Design the nut that fixes a centrifuge rotor on its motor shaft and pulls it off again. It lives in a pocket of the rotor's hub, 17 mm across, and must not fall out. Take heights from the top of the steel washer it presses on. The shaft's M8 stud reaches up to 8 mm. A fixed ring with a 15 mm bore closes the pocket from 11.2 mm upward. With the lid on, there is headroom up to 23.3 mm, and the user's 5 mm hexagon key comes from above through a 13 mm hole. Tightening takes 5 N m, which pulls with about 3.1 kN; a stuck cone may need 800 N to free. The rotor is autoclaved. 6,000 a year.

The nut has to push both ways, so it gets a flange. At 16.5 mm across it turns freely in the pocket yet cannot pass the 15 mm bore, and its top is at 10.9 mm, 0.3 mm under the ring. Turned down on the washer it clamps the rotor; unscrewed, it rises against the ring and lifts the rotor off the cone.

Above the flange a head 11.4 mm across goes up through the ring to 19.9 mm, where the key finds it easily. The socket is 5.05 mm across flats and 5.9 mm deep.

The thread is 12 mm deep, so the stud never bottoms, and 8 mm engaged equals its diameter. I turn the nut from 303 stainless, which cuts well and bears steam. A 5 mm pilot hole runs through to the tapped hole, so the broach has less to cut and room for its chips.

The model, in build123d:

```python
"""Rotor nut. z runs up from the rotor's underside, so the top of the washer is at z = 27.6."""

from math import radians, tan
from build123d import *

DRILL_POINT = 118  # degrees; the tap drill leaves this cone where its hole meets the pilot hole
POCKET_Z = 26
NUT_D, NUT_Z, NUT_BEVEL, KEY_AF, KEY_PILOT, KEY_LEAD = 11.4, 47.5, 1.2, 5.05, 5, 0.6  # socket for a 5 mm hexagon key
NUT_FLANGE_D, NUT_FLANGE_Z = 16.5, 38.5
SHAFT_THREAD = 8
THREAD_L = 12
TAP_HOLE_D = 6.8
TAP_HOLE_L = 14
WASHER_T = 1.6


def turned(outline):
    """Revolves an outline about z. Its corners are (r, z), or (r, z, radius) where they are rounded."""
    with BuildPart() as part:
        with BuildSketch(Plane.XZ) as section:
            Polygon(*[corner[:2] for corner in outline], align=None)
            for r, z, radius in (corner for corner in outline if len(corner) == 3):
                fillet(section.vertices().sort_by_distance((r, z, 0))[0], radius)
        revolve(axis=Axis.Z)
    return part.part


def point(d):
    """Height of a drill's point."""
    return d / 2 / tan(radians(DRILL_POINT / 2))


NUT_BASE = POCKET_Z + WASHER_T
NUT_FLANGE = [(NUT_FLANGE_D / 2 - 0.3, NUT_BASE), (NUT_FLANGE_D / 2, NUT_BASE + 0.3)]
NUT_HEAD = [(NUT_FLANGE_D / 2, NUT_FLANGE_Z), (NUT_D / 2, NUT_FLANGE_Z, 0.8), (NUT_D / 2, NUT_Z - NUT_BEVEL), (NUT_D / 2 - NUT_BEVEL, NUT_Z)]
NUT_BORE = [(KEY_PILOT / 2 + KEY_LEAD, NUT_Z), (KEY_PILOT / 2, NUT_Z - KEY_LEAD), (KEY_PILOT / 2, NUT_BASE + TAP_HOLE_L + point(TAP_HOLE_D - KEY_PILOT)),
            (TAP_HOLE_D / 2, NUT_BASE + TAP_HOLE_L), (TAP_HOLE_D / 2, NUT_BASE + THREAD_L), (SHAFT_THREAD / 2, NUT_BASE + THREAD_L), (SHAFT_THREAD / 2, NUT_BASE)]

with BuildPart() as nut:
    add(turned(NUT_FLANGE + NUT_HEAD + NUT_BORE))
    with BuildSketch(Plane.XY.offset(NUT_Z)):
        RegularPolygon(KEY_AF / 2, 6, major_radius=False)
    extrude(amount=NUT_BASE + TAP_HOLE_L - NUT_Z, mode=Mode.SUBTRACT)

result = nut.part
```
